Please design the cap that closes the access well over a robot joint's reducer screws. It must come off for service and survive knocks from cartons and elbows.

It seats on a flat, painted aluminium face. From the joint's axis, the well is 118 mm across at the face, and four M4 threads sit at (±69, ±69) mm: the two nearer the arm's end are 8 mm deep, and the other two go through its 6 mm wall. The face is flat out to 77 mm on each side. Nothing in the well reaches up to the face.

The cap carries no working load, only a hand leaning on it. It rides on a moving arm in a dry, dusty hall, and shows, so it should match the arm's white paint. Each robot has two: 1600 a year.

At 1600 a year a two-plate mould pays, so the cap is moulded in white ABS with a 2.5 mm wall.

It is 154 mm square, which uses the whole flat face, and 12 mm high. A 4 mm rim stands nearly upright with 2° of draft. Above it the sides slope inward to a shallow dome that falls 5 mm from the middle to the screws. The crown stiffens the thin wall against a leaning hand.

Each screw sits in an 8.6 mm well on a 2.5 mm floor that rests on the arm. Tightening therefore squeezes plastic against metal and doesn't bend the dome. The wells' walls run into the rim with 1.4 mm blends, and the other inside corners have 1.25 mm radii, half the wall.

CAD program (CadQuery, mm):

```python
"""Joint cap."""

import math
import cadquery as cq

CLEAR = {3: 3.4, 4: 4.5, 5: 5.5, 6: 6.6, 8: 9, 10: 11}


def both_sides(*points):
    return [(x, side * y) for x, y in points for side in (1, -1)]


def corners(x, y, centre=(0, 0)):
    return [(centre[0] + u, centre[1] + v) for u, v in both_sides((x, y), (-x, y))]


def slope(degrees):
    return math.tan(math.radians(degrees))


CAP_SIDE, CAP_R, CAP_RIM, CAP_H, CAP_SCREWS = 154, 9, 4, 12, corners(69, 69)
PLASTIC_WALL, MOULD_DRAFT, SCREW_WELL, CAP_BEVEL, CAP_SAG = 2.5, 2, 8.6, 0.6, 5
INSIDE_R, BOSS_BLEND = PLASTIC_WALL / 2, 1.4  # in the cap's inside corners, and where a screw's boss joins the rim


def cap_row(z, share, wall):
    """A cap's outline at the height z, shrunk to this share by its bevel; with a wall, the room between its screws' bosses."""
    inset = wall + min(z, CAP_RIM) * slope(MOULD_DRAFT)
    side = (CAP_SIDE - 2 * inset) * share
    row = cq.Sketch().rect(side, side).vertices().fillet((CAP_R - inset) * share).reset()
    if wall:
        row = (
            row.push(CAP_SCREWS)
            .circle(SCREW_WELL / 2 + wall + z * slope(MOULD_DRAFT), mode="s")
            .reset()
            .clean()
            .vertices()
            .fillet(BOSS_BLEND)
            .reset()
        )
    return row.moved(cq.Location((0, 0, z)))


ball = math.hypot(*CAP_SCREWS[0]) ** 2 / (2 * CAP_SAG)
top = 1 - 2 * (CAP_H - CAP_RIM) * CAP_BEVEL / CAP_SIDE
# the ball's poles lie level and its seam is at the bottom, clear of the cap
ball_plane = cq.Plane(origin=(0, 0, CAP_H - ball), xDir=(0, 0, -1), normal=(0, 1, 0))


def domed(wall):
    """Ruled walls under a domed top, this far inside the cap's outer faces."""
    rows = [cap_row(z, share, wall) for z, share in ((0, 1), (CAP_RIM - wall / 4, 1), (CAP_H + 1, top))]
    return (
        cq.Workplane("XY")
        .placeSketch(*rows)
        .loft(ruled=True)
        .intersect(cq.Workplane(ball_plane).sphere(ball - wall))
    )


room = domed(PLASTIC_WALL).faces("%SPHERE").edges().fillet(INSIDE_R)
cap = domed(0).cut(room)

well = (
    cq.Workplane("XZ")
    .polyline(
        [
            (0, 0),
            (CLEAR[4] / 2, 0),
            (CLEAR[4] / 2, PLASTIC_WALL),
            (SCREW_WELL / 2, PLASTIC_WALL),
            (SCREW_WELL / 2 + CAP_H * slope(MOULD_DRAFT), CAP_H),
            (0, CAP_H),
        ]
    )
    .close()
    .revolve(360, (0, 0, 0), (0, 1, 0))
)
for x, y in CAP_SCREWS:
    cap = cap.cut(well.translate((x, y, 0)))

result = cap
```
